When a compressor stops, its switch vents the delivery line through this part, so that the motor can restart without load. It runs from the check valve to the switch, both fixed rigidly to the tank and both with compression nuts for 6 mm tube that take 6 mm of its length. From the mouth of the check valve's nut, which faces forwards, the switch's nut is 43 mm to the right, 22 mm back and 64 mm up, and faces down. The air is hot from the pump and at up to 10 bar; 30,000 are needed a year, and fitters must be able to ease the ends into place.

Hot delivery air rules out plastic tube, and steel would be stiff to fit. Soft copper, 6 mm outside with a 0.8 mm wall, can be sprung into both nuts by hand and seals well under their olives. At 10 bar its wall carries only about 3 MPa.

One nut faces forwards and the other down, so the tube leaves the first one forwards, turns right, comes back, and then rises into the second. This loop also gives it length to flex while it is being fitted. In service both ends sit on the tank and don't move against each other.

All three bends are 90° at a 12 mm radius, twice the diameter, so a CNC bender needs one tool. At least 14 mm of straight tube remains at each end for nut and olive, and 18 mm or more between bends for the bender's clamp.

The part in CadQuery (millimetres):

```python
"""Unloader tube, placed as on the compressor: x to the right, y back, z up. The mouth of the check valve's nut is at (-75, -123, 448)."""

import cadquery as cq

UNLOADER_D, UNLOADER_R = 6, 12
UNLOADER = [(-75, -117, 448), (-75, -143, 448), (-32, -143, 448), (-32, -101, 448), (-32, -101, 518)]
wall = 0.8

path = cq.Wire.makePolygon(UNLOADER).fillet(UNLOADER_R)

tube = (
    cq.Workplane("XZ", origin=UNLOADER[0])
    .circle(UNLOADER_D / 2)
    .circle(UNLOADER_D / 2 - wall)
    .sweep(path)
)

result = tube
```
